This upright closes the left end of a tall household cabinet. Measure back from its front edge and up from its foot, on the inner face.

- An 18 mm base lies below it and an 18 mm top 1694 above.
- Butting against it, all 15 thick: a shelf centred 245.5 up, its end bored for cam pins 40 and 303 back and dowels 72 and 271 back; a rear panel, 0 to 238 up, its end bored for pins 40 and 198 up and dowels 72 and 166 up; and a rail centred 973.5 up, its end bored for pins 32 above and below that centre and a dowel at it. Panel and rail are both centred 332.5 back.
- A steel bar brings 120 N through M6 bolts 65 and 105 back, 223 up.
- A 2.7 mm back sheet, its front face 344 back, slides in from above.
- Hinge plates for a 7 kg door: screws 37 back, 32 apart, centred 362, 902 and 1482 up.
- Drawer runner: screws 37, 165 and 261 back, 28 up.

No fixing may show outside. Dry rooms; 10,000 a year.

Since nothing may show outside, every hole in the inner face is blind. I use foil-faced MDF, 15 thick: the deepest of these holes, 12.5 for cams, leave 2.5.

At the top edge, two cams sit in the inner face, 40 and 303 back, each with a dowel 32 further in. The foot needs no cams, because screws driven up through the base are hidden underneath. It gets two dowels and two pilots for 5 x 50 screws.

The back sheet runs in a groove 3.2 wide and 5 deep, open at both ends so that the sheet can slide in. Behind it I leave a lip of 12.8, which makes the side 360 deep. Six small pilots in the middle of the lip take wedges that press the sheet forward; they lean 10° to clear the screwdriver. The rear panel's dowel holes end 7.5 short of the groove.

The panel is sawn, banded along its front edge, and bored and grooved by CNC.

The part in CadQuery (millimetres):

```python
"""Left side, centred on the origin: x towards the inner face, y to the back, z up.

The cabinet's y counts from 170 behind the side's front edge, its z from 138 below the side's foot.
"""

import math
import cadquery as cq

DEPTH = 380
LEG_H = 120
SLAB, BOARD = 18, 15  # top and base; all other boards
SIDE_D, SIDE_H = 360, 1694
SHEET = 2.7  # backs and drawer bottom
SHELF_D = 344
REAR_PANEL_H = 238
REAR_IN = 3
GROOVE = 3.2
GROOVE_DEEP = 5
STRIP_WALL = 1
FRONT = DEPTH / 2 - SIDE_D
BACK_Y = FRONT + SHELF_D
REAR = BACK_Y - STRIP_WALL
REAR_PANEL_Y = REAR - REAR_IN - BOARD / 2
FLOOR = LEG_H + SLAB
CEILING = FLOOR + SIDE_H
UNDER_SHELF = FLOOR + REAR_PANEL_H
ON_SHELF = UNDER_SHELF + BOARD
MID_Z = (ON_SHELF + CEILING) / 2
STAND_OFF = 3
DOOR_Y = FRONT - STAND_OFF
BOX_Z = 157
TUBE_H = 30
PLATE_BOLTS = (-20, 20)
BAR_Y = FRONT + 85
BAR_Z = UNDER_SHELF - TUBE_H / 2
PITCH, INSET = 32, 40  # 32 mm system: a dowel from its cam; a cam from the panel's corner
CAM_D = 15
CAM_DEEP = 12.5
CAM_REACH = 30
PIN_PILOT, PIN_DEEP, PIN_BORE = 5, 12, 8  # cam pin 7 x 39, the stock size for a reach of 30
DOWEL_D, DOWEL_L, DOWEL_IN, DOWEL_ROOM = 8, 30, 10, 0.5  # dowel 8 x 30, DOWEL_IN of it in the face, with room at each end
INSERT_PILOT, INSERT_DEEP = 9, 12  # M6 x 10 insert
SCREW_PILOT, BASE_SCREW_L = 3.5, 50  # 5 mm chipboard screws
SMALL_PILOT = 2.5
SMALL_DEEP = 11
PAN_PILOT = 2
PAN_DEEP = 11
PLATE_BACK = 37 + STAND_OFF
HINGE_Z = (500, 1040, 1620)
RUNNER_H = 24
RUNNER_UNDER = 3
TRACK_HOLES = (37, 165, 261)
RETAINER_Z = range(260, 1800, 290)
RETAINER_LEAN = 10
RETAINER_BACK = 7
SIDE_Y, SIDE_Z = FRONT + SIDE_D / 2, FLOOR + SIDE_H / 2  # the side's centre in the cabinet
SHELF_Z = UNDER_SHELF + BOARD / 2

OUTER_Y, INNER_Y = (FRONT + INSET, REAR - INSET), (FRONT + INSET + PITCH, REAR - INSET - PITCH)
OUTER_Z, INNER_Z = (FLOOR + INSET, UNDER_SHELF - INSET), (FLOOR + INSET + PITCH, UNDER_SHELF - INSET - PITCH)
PAIR = (-PITCH, PITCH)

# Points on the inner face, as (y, z) in the cabinet
CAMS = [(y, CEILING - CAM_REACH) for y in OUTER_Y]
PINS = (
    [(y, SHELF_Z) for y in OUTER_Y]
    + [(REAR_PANEL_Y, z) for z in OUTER_Z]
    + [(REAR_PANEL_Y, MID_Z + s) for s in PAIR]
)
DOWELS = (
    [(y, SHELF_Z) for y in INNER_Y]
    + [(REAR_PANEL_Y, z) for z in INNER_Z]
    + [(REAR_PANEL_Y, MID_Z)]
)
SIDE_INSERTS = [(BAR_Y + y, BAR_Z) for y in PLATE_BOLTS]
WING_SEATS = [(DOOR_Y + PLATE_BACK, z + s) for z in HINGE_Z for s in (-PITCH / 2, PITCH / 2)]
TRACK_SEATS = [(FRONT + s, BOX_Z - RUNNER_UNDER + RUNNER_H / 2) for s in TRACK_HOLES]

# Workplanes on the side, with the cabinet's y and z
inner = cq.Workplane("YZ", origin=(BOARD / 2, -SIDE_Y, -SIDE_Z))
top = cq.Workplane("XY", origin=(0, -SIDE_Y, SIDE_H / 2))
foot = cq.Workplane("YX", origin=(0, -SIDE_Y, -SIDE_H / 2))

groove = cq.Workplane("XY").box(2 * GROOVE_DEEP, GROOVE, SIDE_H).translate(
    (BOARD / 2, BACK_Y + GROOVE / 2 - SIDE_Y, 0)
)
side = cq.Workplane("XY").box(BOARD, SIDE_D, SIDE_H).cut(groove)

# Cam housings, and the edge bores for pins, dowels and screws
side = (
    side.copyWorkplane(inner).pushPoints(CAMS).hole(CAM_D, CAM_DEEP)
    .copyWorkplane(top).pushPoints([(0, y) for y in OUTER_Y]).hole(PIN_BORE, CAM_REACH)
    .copyWorkplane(top).pushPoints([(0, y) for y in INNER_Y]).hole(DOWEL_D, DOWEL_L - DOWEL_IN + DOWEL_ROOM)
    .copyWorkplane(foot).pushPoints([(y, 0) for y in OUTER_Y]).hole(DOWEL_D, DOWEL_L - DOWEL_IN + DOWEL_ROOM)
    .copyWorkplane(foot).pushPoints([(y, 0) for y in INNER_Y]).hole(SCREW_PILOT, BASE_SCREW_L - SLAB + 1)
)

# Pin pilots, dowel holes, inserts, hinge plates and runners
side = (
    side.copyWorkplane(inner).pushPoints(PINS).hole(PIN_PILOT, PIN_DEEP)
    .copyWorkplane(inner).pushPoints(DOWELS).hole(DOWEL_D, DOWEL_IN + DOWEL_ROOM)
    .copyWorkplane(inner).pushPoints(SIDE_INSERTS).hole(INSERT_PILOT, INSERT_DEEP)
    .copyWorkplane(inner).pushPoints(WING_SEATS + TRACK_SEATS).hole(SMALL_PILOT, SMALL_DEEP)
)

# Leaning pilots for the back's retainers
lean = math.radians(RETAINER_LEAN)
retainer_plane = cq.Plane(
    origin=(BOARD / 2, BACK_Y + SHEET + RETAINER_BACK - SIDE_Y, -SIDE_Z),
    xDir=(0, 0, 1),
    normal=(math.cos(lean), math.sin(lean), 0),
)
retainer_pilots = (
    cq.Workplane(retainer_plane)
    .pushPoints([(z, 0) for z in RETAINER_Z])
    .circle(PAN_PILOT / 2)
    .extrude(PAN_DEEP, both=True)
)

result = side.cut(retainer_pilots)
```
